- Holds the emergency stop button in the back of a robot's shoulder, where people behind it can strike it.
- Datum: the outer face of the shoulder's back sheet, on the button's axis. The sheet is 2 mm aluminium and gets an opening to suit.
- Button: head 40 mm across, its top 30 mm above the surface that it is mounted on. It fits a 22.3 mm hole with a 3.2 mm key recess, and is held by a nut from behind.
- When the robot backs up to charge, a flat, upright dock may come within 7 mm of the datum face, measured on the button's axis. The face leans 3° from the upright, its top toward the dock. The dock must not press the button.
- Fingers must reach round the head to release it.
- Load: a blow of about 150 N on the button.
- Indoors, cleaned by hand; 60 a year.

On the back sheet itself the button would stand 30 mm out and the dock would press it. I sink it 26 mm, so its head stands 4 mm proud. The sheet's lean brings the head's upper edge another 1 mm out (20 mm × sin 3°). That is still 2 mm short of the dock, yet easy to hit with a flat hand.

The well is a square box, 80 mm wide inside, which leaves 20 mm round the head for fingers. A round cup would need a forming tool. This one is a laser-cut cross of 2 mm 5052 with four sides folded up. It takes the same weld as the aluminium sheet that it joins.

The sides rise 24 mm and end against the sheet's inner face, all round its opening. They also hold the floor on four edges against a blow. Reliefs at the floor's corners let the bends end cleanly, and the corner seams are about 0.4 mm wide. The floor has the 22.3 mm hole with its key recess, so the button can't turn.

CAD program (CadQuery, mm):

```python
"""Button well."""

import math
import cadquery as cq

ALU = 2
RELIEF = 2
BUTTON_D = 22
KEY_W, KEY_REACH = 3.2, 24.1  # key recess of the button's hole: its width, and its reach from the hole's far side
WELL_W = 80
WELL_DEPTH = 26
SEAM = 0.3


def keyed_holes(body, *points):
    """Cuts the panel holes of buttons and switches, each with its key recess along y."""
    d = BUTTON_D + 0.3
    places = cq.Workplane("XY").pushPoints(points)
    holes = places.cylinder(8, d / 2)
    keys = places.box(KEY_W, KEY_REACH - d / 2, 8, centered=(True, False, True))
    return body.cut(holes).cut(keys)


# Keeps the stop button's head clear of the charging dock
half, rise = WELL_W / 2, WELL_DEPTH - ALU
flat = half - ALU  # the floor is flat up to here, where the bends begin
diagonal = math.sqrt(0.5)

floor = cq.Workplane("XY", origin=(0, 0, -WELL_DEPTH - ALU)).rect(2 * flat, 2 * flat).extrude(ALU)

wall = (
    cq.Workplane("XY", origin=(0, -half - ALU / 2, -rise))
    .rect(WELL_W - 2 * SEAM, ALU)
    .extrude(rise - ALU)
)

# Inner radius ALU, both ends short of the corners
bend = (
    cq.Workplane("YZ", origin=(0, -flat, -rise))
    .moveTo(0, -ALU)
    .lineTo(0, -2 * ALU)
    .threePointArc((-2 * ALU * diagonal, -2 * ALU * diagonal), (-2 * ALU, 0))
    .lineTo(-ALU, 0)
    .threePointArc((-ALU * diagonal, -ALU * diagonal), (0, -ALU))
    .close()
    .extrude(flat - RELIEF, both=True)
)

side = wall.union(bend)
well = floor
for k in range(4):
    well = well.union(side.rotate((0, 0, 0), (0, 0, 1), 90 * k))

result = keyed_holes(well, (0, 0, -WELL_DEPTH))
```
